A service hatch on a robot's turret must keep out dust and hosed water to IP65, and is opened now and then to reach a motor's plugs. The hatch cover is a flat aluminium sheet, 2 mm thick, 80 × 84 mm with 16 mm corner radii. It lies on a milled face round an opening of about 48 × 60 mm. Measured from the centre, with x along the 80 mm side, eight M4 screws stand at (±31.5, ±33.5), (0, ±36) and (±34, 0). Design the seal between cover and face; some grease may reach it. The yearly need is 300.

A 2 mm sheet bends between its screws, so the seal must be soft rather than the cover stiff. I take NBR, which stands grease, at 40 Shore A and 1.5 mm thick. Squeezed to 1.2 mm it is compressed by 20 %, with some left to follow the cover midway between screws, which are at most 34 mm apart.

The outline follows the cover. The band is 9.5 mm wide, so that the screws pass through it. Alone it would leave little more than 1 mm of rubber inside the middle screws, so each 4.5 mm hole gets a round pad with 3.1 mm of rubber about it. The pads still end short of the opening.

A flat shape like this is cut from sheet with a steel-rule die, which is cheap enough for 300 a year. The screws are tightened to the squeezed thickness and held by thread locker, as full torque would crush the rubber.

The model, in build123d:

```python
"""Turret gasket. The centre from which the brief measures lies at x = 51, y = 0."""

import math
from build123d import *

FLAT = Plane.XY
GASKET = 1.5
CLEAR = {3: 3.4, 4: 4.5, 5: 5.5, 6: 6.6, 8: 9}


def polar(r, angle, x=0, y=0):
    return x + r * math.cos(math.radians(angle)), y + r * math.sin(math.radians(angle))


def grid(xs, ys):
    return [(x, y) for x in xs for y in ys]


def rounded(corners, radius):
    """The corner circles (x, y, r) of an anticlockwise polygon; r is negative in a hollow corner."""
    circles = []
    for before, here, after in zip(corners[-1:] + corners, corners, corners[1:] + corners[:1]):
        a, b = ((Vector(*p) - Vector(*here)).normalized() for p in (before, after))
        centre = Vector(*here) + (a + b).normalized() * radius / math.sin(math.radians(a.get_angle(b) / 2))
        circles.append((centre.X, centre.Y, math.copysign(radius, b.cross(a).Z)))
    return circles


def oblong(x0, x1, y0, y1, radius):
    return rounded([(x0, y0), (x1, y0), (x1, y1), (x0, y1)], radius)


HATCH_OUTLINE = oblong(11, 91, -42, 42, 16)
HATCH_SCREWS = grid((19.5, 82.5), (-33.5, 33.5)) + grid((51,), (-36, 36)) + grid((17, 85), (0,))  # with one in the middle of each side


def outline(circles, inset=0, z=0, plane=FLAT):
    """The face inside a band that runs anticlockwise round the circles (x, y, r)."""
    turns = [math.degrees(math.atan2(b[1] - a[1], b[0] - a[0]) - math.acos((a[2] - b[2]) / math.dist(a[:2], b[:2]))) for a, b in zip(circles, circles[1:] + circles[:1])]
    arcs = []
    for (x, y, r), first, last in zip(circles, turns[-1:] + turns, turns):
        sweep = (last - first) % 360 if r > 0 else -((first - last) % 360)
        arcs.append([plane.from_local_coords((*polar(r - inset, first + sweep * part, x, y), z)) for part in (0, 0.5, 1)])
    edges = []
    for arc, following in zip(arcs, arcs[1:] + arcs[:1]):
        edges += [Edge.make_three_point_arc(*arc), Edge.make_line(arc[2], following[0])]
    return Face(Wire(edges))


circles = HATCH_OUTLINE
wide = 9.5
screws = HATCH_SCREWS
size = 4

with BuildPart() as part:
    with BuildSketch():
        add(outline(circles))
        add(outline(circles, wide), mode=Mode.SUBTRACT)
        with Locations(*[s[:2] for s in screws]):
            Circle(CLEAR[size] / 2 + 3.1)
            Circle(CLEAR[size] / 2, mode=Mode.SUBTRACT)
    extrude(amount=GASKET)

result = part.part
```
